The ball of a desk globe is made in two halves. This is the lower one. Datum: the ball's centre, with z toward this half's pole.

- Outside: carries a paper map 0.2 mm thick, finished radius 101.5 mm. The paper stops 8.8 mm from the axis.
- Other half: its edge at z = 0 has an inside step of 100.3 mm radius, 3.4 mm deep, narrowing by 1°. The joint is permanent, must centre the halves and is papered over.
- Axle: 8 mm steel with a 5 mm tip 8.5 mm long, fixed, entering from outside at the pole. It runs on into a like bearing at the other half's pole, whose mouth is 11 mm wide and lies at z = -73.5. The ball turns on it without oil and must not wobble.
- A flat plastic washer, 22 mm across, supports the pole at z = 101.5.
- Load from a leaning hand: 93 N along the axle, 21 N across it at the pole
- 10,000 a year; light, as it sits high

I mould it in high-impact polystyrene, which takes cement and is tough enough for a thin ball. The wall is an even 2 mm, so it cools without sink marks under the map.

At the equator a lip 3 mm long fits inside the other half's step. It leaves 0.1 mm for cement, and its tip is bevelled to find its way in.

Inside the pole is a boss 28 mm long, bored 8.3 mm. It is one of the ball's two bearings, and 0.3 mm of play lets it run dry. Alone it would let the ball tilt by 0.7°; the two together, a ball's width apart, hold it to about 0.1°. Its length aims the axle to within about 2 mm at the other half's bore, where the 5 mm tip has 3 mm of room all round in the 11 mm mouth. A countersink at the pole leads the axle in. The boss's outer end stands 0.4 mm proud of the shell around it and of the paper's edge, so the washer clears the map, and its flat ring rests on the washer at under 2 MPa. The inner end of the bore flares to 11 mm. The sprue sits on the pole, where drilling the bore removes its mark.

CAD program (CadQuery, mm):

```python
"""South shell."""

from math import cos, radians, sin, sqrt, tan
import cadquery as cq

BALL_R = 101.5
PAPER_T = 0.2
SHELL_WALL, DRAFT, BOSS_ROOT = 2, 1, 0.8
LIP_H, LIP_GAP, LIP_LEAD, REBATE_H = 3, 0.1, 0.3, 3.4  # cemented step at the equator
POLE_BOSS_D, POLE_BOSS_H, POLE_BORE = 12, 28, 8.3  # plain bearing, so long that it aims the axle at the other half's
LEAD_D, LEAD_H, POLE_COUNTERSINK = 11, 3, 10.2  # flare at the bore's inner end, and countersink that leads the axle in from outside
SHELL_R = BALL_R - PAPER_T
lip = True

inner, step = SHELL_R - SHELL_WALL, SHELL_R - SHELL_WALL / 2
low, boss, bore, mouth = BALL_R - POLE_BOSS_H, POLE_BOSS_D / 2, POLE_BORE / 2, POLE_COUNTERSINK / 2
slope = tan(radians(DRAFT))
sin_draft, cos_draft = sin(radians(DRAFT)), cos(radians(DRAFT))


def beside_boss(gap, radius):
    """Point at a gap from the boss's drafted side and at a radius from the ball's centre."""
    across = boss * cos_draft - low * sin_draft + gap
    along = sqrt(radius**2 - across**2)
    return across * cos_draft + along * sin_draft, along * cos_draft - across * sin_draft


# fillet at the root of the boss
root_x, root_z = beside_boss(BOSS_ROOT, inner - BOSS_ROOT)
root_start = (root_x - BOSS_ROOT * cos_draft, root_z + BOSS_ROOT * sin_draft)
root_end = (root_x * inner / (inner - BOSS_ROOT), root_z * inner / (inner - BOSS_ROOT))

if lip:
    tip = step - LIP_GAP - LIP_H * slope
    rim = [(inner, 0), (inner + LIP_H * slope, -LIP_H), (tip - LIP_LEAD, -LIP_H), (tip, 3 * LIP_LEAD - LIP_H), (step - LIP_GAP, 0)]
else:
    rim = [(sqrt(inner**2 - REBATE_H**2), REBATE_H), (step - REBATE_H * slope, REBATE_H), (step, 0)]

section = (
    cq.Workplane("XZ")
    .moveTo(boss, low)
    .lineTo(*root_start)
    .tangentArcPoint(root_end, relative=False)
    .threePointArc((inner / sqrt(2), inner / sqrt(2)), rim[0])
)
for point in rim[1:]:
    section = section.lineTo(*point)

result = (
    section.lineTo(SHELL_R, 0)
    .threePointArc((SHELL_R / sqrt(2), SHELL_R / sqrt(2)), beside_boss(0, SHELL_R))
    .lineTo(boss + POLE_BOSS_H * slope, BALL_R)  # its flat end is the thrust face
    .lineTo(mouth, BALL_R)
    .lineTo(bore, BALL_R - mouth + bore)
    .lineTo(bore, low + LEAD_H)
    .lineTo(LEAD_D / 2, low)
    .close()
    .revolve(360, (0, 0, 0), (0, 1, 0))
)
```
